Please design the cap of a post inside a turntable's drum. The post is a square steel tube, 76.2 mm outside with a 6.35 wall, welded shut at its foot. The cap is welded to its top.

Four M10 studs rise from the cap on a 40 × 40 mm square about the post's axis. They carry an insulating plate with sprung current brushes, whose height and level are set by nuts on the studs. The gear weighs about 15 kg. Four brush springs press it down with 384 N in all, centred 57 mm to one side of the post.

The space is dry and enclosed, with some copper dust. Twenty are needed a year.

The loads are small. The springs' offset pulls on two studs with 384 × (57/40 − 0.5) = 355 N together. What matters is that the studs stand firm and square, so the thread length sets the thickness: 15.88 plate gives an M10 stud 1.6 diameters.

The cap is a 100 square of S355, laser cut, with corners rounded to 8. It stands out 11.9 beyond the tube on every side, which makes a ledge for a fillet weld all round. The stud holes fall inside the tube's 63.5 bore, clear of the weld. They are drilled and tapped after welding, so heat cannot pull the pattern out of place.

A 16 hole in the middle lets the post breathe. Without it the cap would seal the tube, and hot air would blow through the last of the weld.

The part in CadQuery (millimetres):

```python
"""Post head."""

import cadquery as cq

POST_HEAD_W = 100
POST_HEAD_T = 15.88
POST_VENT_D = 16
POST_STUD_D = 10
POST_STUD_PITCH = 40

head = (
    cq.Workplane("XY")
    .box(POST_HEAD_W, POST_HEAD_W, POST_HEAD_T, centered=(True, True, False))
    .edges("|Z")
    .fillet(8)
    .faces(">Z")
    .workplane(origin=(0, 0, 0))
    .rarray(POST_STUD_PITCH, POST_STUD_PITCH, 2, 2)
    .hole(POST_STUD_D)
    .faces(">Z")
    .workplane(origin=(0, 0, 0))
    .hole(POST_VENT_D)  # lets the post breathe while it is welded and stress relieved
)

result = head
```
